One of two side walls joining a gantry carriage's back plate to the front plate that guides its vertical ram. 60 a year.

Datum: the back plate's front face, behind the ram's axis and midway between the bridge's upper and lower rails; x sideways, y rearward, z up, in mm.

- Front plate's rear face: y = -165.
- Joints at both plates, on x = 95: M8 at z = -128, -45, 45 and 130. 8 mm dowels at z = -25 and 95 behind, -90 and 75 in front.
- Room: switch flags on the ram pass at x = 75; a drive plate starts at x = 115.
- Three M12 × 1 sensors look at the flags, at y = -65, z = 127, 97 and -88.
- Three M25 × 1.5 absorbers on x = 95, 76 mm deep in the wall: one facing down at y = -105, two facing up at y = -105 and -40. Stop faces lie at z = -144 and 148.
- An absorber pushes with about 10 kN.
- It rides on the bridge, so low mass matters.

The absorbers decide the thickness. An M25 thread runs up and down inside the wall, and at 36 mm there are 5.5 mm left on each side. The wall then fills x = 77 to 113, with 2 mm to the flags and 2 mm to the drive plate.

Aluminium 6061-T6 keeps a block of this bulk light. It is milled from plate, 165 mm deep and 292 mm high. All four edges are then drilled and tapped on the mill, and the front and rear ones reamed.

Each absorber hole is threaded for 55 mm and runs on at 23.5 mm diameter to 82 mm, past the absorber's tail. Spread over 50 mm of thread, 10 kN is a light load.

The two upper sensors cross the wall at y = -65, between the two upward absorbers, with 6.5 mm of metal to the nearer one. M8 threads are 16 mm deep, and the dowel holes 14 mm and blind.

The model, in FreeCAD:

```python
"""Sensor cheek."""

import FreeCAD as App
import Part
from FreeCAD import Vector

GUIDE_25_TOP = 40
SENSOR_D = 12
LIFT_ABSORBER_THREAD = 25
ABSORBER_PITCH = 1.5
SENSOR_CHEEK_T = 36
CHEEK_X = (-120, 95)
CHEEK_Z = (-144, 148)
CHEEK_BOLT_Z = (-128, -45, 45, 130)
CHEEK_DOWEL_Z = (-25, 95)
FRONT_DOWEL_Z = (-90, 75)
Z_SENSOR_Z = (127, 97, -88)
Z_ABSORBER_Y, Z_REAR_ABSORBER_Y, Z_ABSORBER_THREAD, Z_ABSORBER_HOLE = -105, -40, 55, 82
RAM = 100
RAM_OFFSET = 65
Z_SEAT = 10
CHEEK_D = RAM_OFFSET + RAM / 2 + Z_SEAT + GUIDE_25_TOP
PITCH = {4: 0.7, 5: 0.8, 6: 1, 8: 1.25, 10: 1.5, 12: 1.75, 16: 2}
TAP_DRILL = {4: 3.3, 5: 4.2, 6: 5, 8: 6.8, 10: 8.5, 12: 10.2, 16: 14}
DOWEL_D = 8
DOWEL_HOLE = 14
UP = Vector(0, 0, 1)
DOWN = Vector(0, 0, -1)
RIGHT = Vector(1, 0, 0)
BACK = Vector(0, 1, 0)
FRONT = Vector(0, -1, 0)


def facing(way, points):
    return [(Vector(*point), way) for point in points]


def bore(shape, places, d, depth):
    return shape.cut([Part.makeCylinder(d / 2, depth, point, -way) for point, way in places])


def blind_tap(shape, places, size, depth):
    shape = bore(shape, places, size, depth)
    return bore(shape, places, TAP_DRILL[size], depth + 3 * PITCH[size])


Z_SENSORS = facing(RIGHT, [(CHEEK_X[1] + SENSOR_CHEEK_T / 2, -RAM_OFFSET, z) for z in Z_SENSOR_Z])
Z_ABSORBERS = [(Vector(CHEEK_X[1], Z_ABSORBER_Y, z), way) for z, way in zip(CHEEK_Z, (DOWN, UP))]  # the lower one stops the ram's rise, the upper one its descent
Z_ABSORBERS += [(Vector(CHEEK_X[1], Z_REAR_ABSORBER_Y, CHEEK_Z[1]), UP)]  # the ram comes down with its weight behind it, and lands on two


def cheek_spots(x, y, way, heights):
    return facing(way, [(x, y, z) for z in heights])


def cheek(x, thickness):
    plate = Part.makeBox(thickness, CHEEK_D, CHEEK_Z[1] - CHEEK_Z[0], Vector(x - thickness / 2, -CHEEK_D, CHEEK_Z[0]))
    for y, way, dowels in ((0, BACK, CHEEK_DOWEL_Z), (-CHEEK_D, FRONT, FRONT_DOWEL_Z)):
        plate = blind_tap(plate, cheek_spots(x, y, way, CHEEK_BOLT_Z), 8, 16)
        plate = bore(plate, cheek_spots(x, y, way, dowels), DOWEL_D, DOWEL_HOLE)
    return plate


plate = cheek(CHEEK_X[1], SENSOR_CHEEK_T)
plate = bore(plate, Z_SENSORS, SENSOR_D, SENSOR_CHEEK_T)  # M12 x 1
plate = bore(plate, Z_ABSORBERS, LIFT_ABSORBER_THREAD, Z_ABSORBER_THREAD)  # M25 x 1.5
plate = bore(plate, Z_ABSORBERS, LIFT_ABSORBER_THREAD - ABSORBER_PITCH, Z_ABSORBER_HOLE)

result = plate
Part.show(result)
```
